A coil spring tensions the track of a small robot, on the outside of a 3 mm stainless plate. This piece gives the spring something to push against.
- Spring: 10 mm outside diameter, axis parallel to the plate and 7.2 mm off its face. Its rear end must sit 89 mm forward of the chassis centre. It pushes rearward with up to 66 N.
- An M5 bolt lies along the spring's axis and slides through this piece. A nut on it, 8 mm across flats, comes against the rear face at the end of travel.
- A moving slider ahead of the spring comes back to 114 mm forward, 0.2 mm off the plate.
- The plate may be drilled or tapped where needed.
- Keep within 15 mm of the plate. Dry dust, knocks against duct walls.
- 600 a year.

What is needed is a small wall standing on a plate, which a slice of aluminium angle gives without bending or milling. I saw 24 mm off a 20 x 12 x 2 section and drill five holes.

The 12 mm leg faces the spring, with a 5.5 mm hole at 7.2 mm for the sliding bolt. The 20 mm foot points forward under the spring, where there is 2.2 mm of space for its 2 mm. It ends at 107 mm, clear of the slider. With the foot on that side, the push presses the heel down and the screws ahead of it hold the front.

Four M3 screws sit 8 mm either side of the axis, so their heads clear the coil. At the root of the leg, 66 N x 5.2 mm on a 24 x 2 section gives 21 MPa.

The model, in build123d:

```python
"""Spring abutment. x runs forward from the heel, which lies 87 mm forward of the chassis centre; y runs off the plate's face; the spring's axis lies at z = 0."""

from functools import cache
from build123d import *

CLEAR = {3: 3.4, 4: 4.5, 5: 5.5, 6: 6.6}  # ISO 273, medium
SIDES = (1, -1)  # either side of the spring's axis
TENSION_OFF = 7.2  # from a plate to the spring's axis
ABUTMENT_FOOT = 20
ABUTMENT_LEG = 12
ABUTMENT_T = 2
ABUTMENT_L = 24
ABUTMENT_SCREW, ABUTMENT_SCREW_AT = 8, (8, 16)  # off the spring's axis; from the heel
FORE = (0, 1, 0)
ABOVE = (Align.CENTER, Align.CENTER, Align.MIN)


def seat(at, way, x=None):
    """A place at a point, with its z along a way."""
    return Plane(origin=at, z_dir=way, x_dir=x).location


def drilled(at, along, d, depth):
    with Locations(seat(at, along)):
        Cylinder(d / 2, depth, align=ABOVE, mode=Mode.SUBTRACT)


def angle_bar(foot, leg, wall, length):
    """Stock angle along z, its heel on the axis and its foot along x."""
    with BuildSketch() as section:
        Polygon((0, 0), (foot, 0), (foot, wall), (wall, wall), (wall, leg), (0, leg), align=None)
    extrude(section.sketch, amount=length / 2, both=True)


ABUTMENT_FOOT_HOLES = [(at, 0, s * ABUTMENT_SCREW) for at in ABUTMENT_SCREW_AT for s in SIDES]


@cache
def make_spring_abutment():
    with BuildPart() as abutment:
        angle_bar(ABUTMENT_FOOT, ABUTMENT_LEG, ABUTMENT_T, ABUTMENT_L)
        drilled((0, TENSION_OFF, 0), (1, 0, 0), CLEAR[5], ABUTMENT_T)
        for at in ABUTMENT_FOOT_HOLES:
            drilled(at, FORE, CLEAR[3], ABUTMENT_T)
    return abutment.part


result = make_spring_abutment()
```
